Design the shaft of a 0.85 kW servo motor: 13.5 N m peak, 3,000 rpm, both directions. All positions are from the mounting face, z = 0, the driven machine being on the minus side.

- Machine: 22 h6 from z = -57, at least 45 mm usable; 6 x 6 x 30 key, section to DIN 6885; M5 in the end. It pulls with 490 N sideways at z = -42 and pushes with 100 N along the axis, towards the motor.
- Lip seal for 24 mm, z = -3.5 to 3.5, fitted over the shaft end.
- Front bearing: bore 25, z = 7 to 22, also fitted over the shaft end and fixed both ways.
- Rotor core with end rings: bore 28, z = 30 to 76, pressed on from the rear. Its sheets have a tab 5 wide and 1.2 high.
- Rear bearing: bore 20, z = 91.5 to 105.5.
- Encoder hub: bore 9 and 17 deep, shoulder at z = 113, central M4 screw.

10,000 a year.

The neighbours come on from both ends, so diameters rise to a 32 mm collar between z = 22 and 30 and fall again behind it. It is turned from 42CrMo4 bar and ground on its seats.

At the front bearing the side load bends it with 490 x 0.0565 = 27.7 N m, or 18 MPa in 25 mm. Stiffness and fits set the sizes, not strength.

The seal's 24 mm track lets the 25 mm bearing pass without rubbing, and a 25° cone spreads the lip. The front bearing sits against the collar, with a groove for a 1.2 mm retaining ring ahead of it. Both bearing seats are 0.01 mm over size for a light press.

The core's seat is 28.06 mm, with a slot for the tabs. Reliefs, 1.5 mm wide, free the grinding wheel at the shoulders. The keyway is open at the shaft end and 5.97 mm wide, so it grips the key. Both ends have 60° centres in front of their threads.

CAD program (OpenSCAD, mm):

```openscad
// Shaft.

$fn = 96;
eps = 0.01;

LEAD_IN = 0.6;
TAP_DRILL = [[2.5, 2.05], [3, 2.5], [4, 3.3], [5, 4.2], [6, 5]];
PITCH = [[2, 0.4], [2.5, 0.45], [3, 0.5], [4, 0.7], [5, 0.8], [6, 1]];
SEAL_SEAT = 3.5;
FRONT_BEARING = [25, 52, 15, 33.6];  // 6205 C3
FRONT_BEARING_AT = 7;
REAR_BEARING = [20, 47, 14, 28.6];  // 6204
REAR_BEARING_AT = 91.5;
SHAFT_GROOVE_D = 23.9;
SHAFT_GROOVE_W = 1.3;
SHAFT_D = 22;
SHAFT_OUT = 57;
SHAFT_STEP = 7.5;
// the seal's track, which the front bearing passes clear, and the angle of the cone that leads onto it
TRACK_D = 24;
TRACK_RAMP = 25;
// the middle of h6, and of the keyway's P9
SHAFT_UNDER = 0.01;
KEY_PRESS = 0.03;
KEY_W = 6;
KEY_L = 30;
KEYWAY_DEPTH = 3.5;
KEY_BACK = 0.5;
END_THREAD_D = 5;
END_THREAD = 12;
END_CENTRE_D = 6;
COLLAR_D = 32;
CORE_SEAT_D = 28;
STUB_SHOULDER_D = 16;
STUB_D = 9;
STUB_AT = 113;
STUB_END = 129;
STUB_THREAD = 10;
STUB_CENTRE_D = 4.8;
JOURNAL_PRESS = 0.01;
CORE_PRESS = 0.06;
NECK_D = CORE_SEAT_D + CORE_PRESS - 2 * LEAD_IN;  // the core seat's lead-in runs out in it
RELIEF_W = 1.5;
RELIEF_DEPTH = 0.25;
// the rotor sheets' key
TAB_W = 5;
TAB_H = 1.2;
SHEET_T = 0.5;
SHEETS = 80;
STACK_AT = 33;
STACK_L = SHEET_T * SHEETS;
STACK_END = STACK_AT + STACK_L;
BALANCE_T = 3;

function drill_depth(d, thread) = thread + 3 * lookup(d, PITCH);

// The room of a blind tapped hole with a 60 degree centre, that enters at z = 0 and runs to -z.
module tapped(d, thread, centre_d) {
    core = lookup(d, TAP_DRILL) / 2;
    depth = drill_depth(d, thread);
    rotate_extrude()
        polygon([
            [0, eps], [centre_d / 2 + eps * tan(30), eps],
            [d / 2, -(centre_d - d) / 2 / tan(30)], [d / 2, -thread],
            [core, -thread], [core, -depth], [0, -depth - core * tan(20)]
        ]);
}

CORE_SEAT_AT = STACK_AT - BALANCE_T;
CORE_SEAT_END = STACK_END + BALANCE_T + 1;
COLLAR_AT = FRONT_BEARING_AT + FRONT_BEARING[2];
JOURNAL_END = REAR_BEARING_AT + REAR_BEARING[2] + 1;
KEYWAY_W = KEY_W - KEY_PRESS;
KEYWAY_END = KEY_BACK + KEY_L - SHAFT_OUT;
TABWAY_W = TAB_W + 0.1;
TABWAY_FLOOR = CORE_SEAT_D / 2 - TAB_H - 0.2;
TABWAY_START = CORE_SEAT_AT + 0.3;

// [diameter, from, to] of each step, from the drive end.
shaft_steps = [
    [SHAFT_D - SHAFT_UNDER, -SHAFT_OUT, -SHAFT_STEP],
    [TRACK_D, -SHAFT_STEP, SEAL_SEAT],
    [FRONT_BEARING[0] + JOURNAL_PRESS, SEAL_SEAT, COLLAR_AT],
    [COLLAR_D, COLLAR_AT, CORE_SEAT_AT],
    [CORE_SEAT_D + CORE_PRESS, CORE_SEAT_AT, CORE_SEAT_END],
    [NECK_D, CORE_SEAT_END, REAR_BEARING_AT],
    [REAR_BEARING[0] + JOURNAL_PRESS, REAR_BEARING_AT, JOURNAL_END],
    [STUB_SHOULDER_D, JOURNAL_END, STUB_AT],
    [STUB_D - 0.01, STUB_AT, STUB_END]
];

// [radius, z] from the drive end to the collar: shaft end, cone, seal track, lead-in, bearing seat.
function drive_end() =
    let (end = shaft_steps[0][0] / 2, track = shaft_steps[1][0] / 2, seat = shaft_steps[2][0] / 2)
    [
        [end - LEAD_IN, -SHAFT_OUT], [end, LEAD_IN - SHAFT_OUT], [end, -SHAFT_STEP],
        [track, (track - end) / tan(TRACK_RAMP) - SHAFT_STEP],
        [track, SEAL_SEAT], [seat, SEAL_SEAT + seat - track], [seat, COLLAR_AT]
    ];

// [radius, z] along the shaft, with a lead-in on each step.
function shaft_outline() = [
    each drive_end(),
    [COLLAR_D / 2 - LEAD_IN, COLLAR_AT],
    [COLLAR_D / 2, COLLAR_AT + LEAD_IN],
    for (i = [3 : len(shaft_steps) - 1])
        let (d = shaft_steps[i][0], start = shaft_steps[i][1], end = shaft_steps[i][2])
        each [
            if (start > COLLAR_AT && d != NECK_D) [d / 2, start],
            [d / 2, end - LEAD_IN],
            [d / 2 - LEAD_IN, end]
        ]
];

// [root diameter, from, width]: the circlip's groove and four reliefs.
shaft_grooves = [
    [SHAFT_GROOVE_D, FRONT_BEARING_AT - SHAFT_GROOVE_W, SHAFT_GROOVE_W],
    [FRONT_BEARING[0] - 2 * RELIEF_DEPTH, COLLAR_AT - RELIEF_W, RELIEF_W],
    [CORE_SEAT_D - 2 * RELIEF_DEPTH, CORE_SEAT_AT, RELIEF_W],
    [REAR_BEARING[0] - 2 * RELIEF_DEPTH, REAR_BEARING_AT, RELIEF_W],
    [STUB_D - 2 * RELIEF_DEPTH, STUB_AT, RELIEF_W]
];

// A round-ended way along z, cut from its floor out to +y.
module way(floor, width, start, end) {
    hull()
        for (z = [start + width / 2, end - width / 2])
            translate([0, floor, z])
                rotate([-90, 0, 0])
                    cylinder(d = width, h = KEY_W);
}

module shaft() {
    difference() {
        rotate_extrude()
            difference() {
                polygon([[0, -SHAFT_OUT], each shaft_outline(), [0, STUB_END]]);
                for (groove = shaft_grooves)
                    translate([groove[0] / 2, groove[1]])
                        square([COLLAR_D, groove[2]]);
            }

        // Keyway, open at the shaft end, and the way of the rotor sheets' tabs in line with it
        way(SHAFT_D / 2 - KEYWAY_DEPTH, KEYWAY_W, -SHAFT_OUT - KEY_W, KEYWAY_END);
        way(TABWAY_FLOOR, TABWAY_W, TABWAY_START, REAR_BEARING_AT + TAB_W);

        translate([0, 0, -SHAFT_OUT])
            rotate([180, 0, 0])
                tapped(END_THREAD_D, END_THREAD, END_CENTRE_D);
        translate([0, 0, STUB_END])
            tapped(4, STUB_THREAD, STUB_CENTRE_D);
    }
}

shaft();
```
